Cooling water, about 2.5 litres a minute, must reach the inside of a welding electrode and flow back round the outside of this part. Take the corner where the holder's axis meets the electrode's at 90 degrees as zero. The holder's bore is 11 mm, the upright leg's 10.5 mm, with a mitred corner. The electrode's 7 mm bore begins 8 mm up and ends at 41 mm. Along the holder, a brass carrier with a 5.1 mm hole sits at 155 mm, and a seat with a 5.2 mm bore and a 5 × 1 mm O-ring spans 400 to 412 mm; an elbow's thread begins at 424 mm. The part is fixed in the carrier and slides out of the O-ring whenever the holder is pulled. 200 a year.

Water has to arrive close to the hot tip, so the job calls for a thin tube with one bend. Soft copper bends tightly, solders to the brass carrier and doesn't rust.

The O-ring sets 5 mm outside. With a 0.5 mm wall the bore is 4 mm, and 2.5 litres a minute runs at 3.3 m/s. In the electrode 1 mm is left all round for the return.

The bend has a 10 mm radius on its centre line. It cuts the corner by 4.1 mm, so the tube's inner side lies 6.6 mm from zero, while the mitre's inner edge is 7.4 mm away. A 13 mm radius would touch it.

The short leg reaches 36 mm up, 5 mm short of the bore's floor, so the jet can turn. The long leg is 417 mm: past the seat, yet 7 mm clear of the elbow. Both ends have a 0.3 mm chamfer, which spares the O-ring each time the holder goes back in.

CAD program (build123d, mm):

```python
"""Lower water tube, drawn lying flat: zero at the corner, x along the holder, y up the electrode."""

from math import cos, radians, sin
from build123d import *

def polar(radius, angle):
    return radius * cos(radians(angle)), radius * sin(radians(angle))


CHEEK_FRONT = -126
LOWER_Z = -125
CLAMP_L = 74
TIP_X = -482
TIP_Z = -72
LOWER_FRONT = -385
LOWER_L = CHEEK_FRONT + CLAMP_L - LOWER_FRONT
LOWER_LEG = 21
ELECTRODE_L = TIP_Z - LOWER_Z - LOWER_LEG
DIP_D, DIP_WALL, DIP_R, DIP_EDGE, DIP_TAIL, DIP_GAP = 5, 0.5, 10, 0.3, 13, 17
LOWER_DIP = (LOWER_FRONT + LOWER_L - TIP_X - DIP_TAIL, LOWER_LEG + ELECTRODE_L - DIP_GAP, 90)  # along the arm, along the leg, bend


def track(points):
    """An open line through (u, v, corner radius)."""
    with BuildLine() as line:
        FilletPolyline(*[p[:2] for p in points], radius=[p[2] for p in points[1:-1]])
    return line.wire()


def water_line(run, leg, bend):
    return track([(run, 0), (0, 0, DIP_R), polar(leg, 180 - bend)])


path = water_line(*LOWER_DIP)
d = DIP_D
wall = DIP_WALL
edge = DIP_EDGE

with BuildPart() as piece:
    with BuildSketch(Plane(path @ 0, z_dir=path % 0)):
        Circle(d / 2)
        if wall:
            Circle(d / 2 - wall, mode=Mode.SUBTRACT)
    sweep(path=path)
    if edge:
        chamfer([face.outer_wire().edge() for face in piece.faces().filter_by(GeomType.PLANE)], edge)

result = piece.part
```
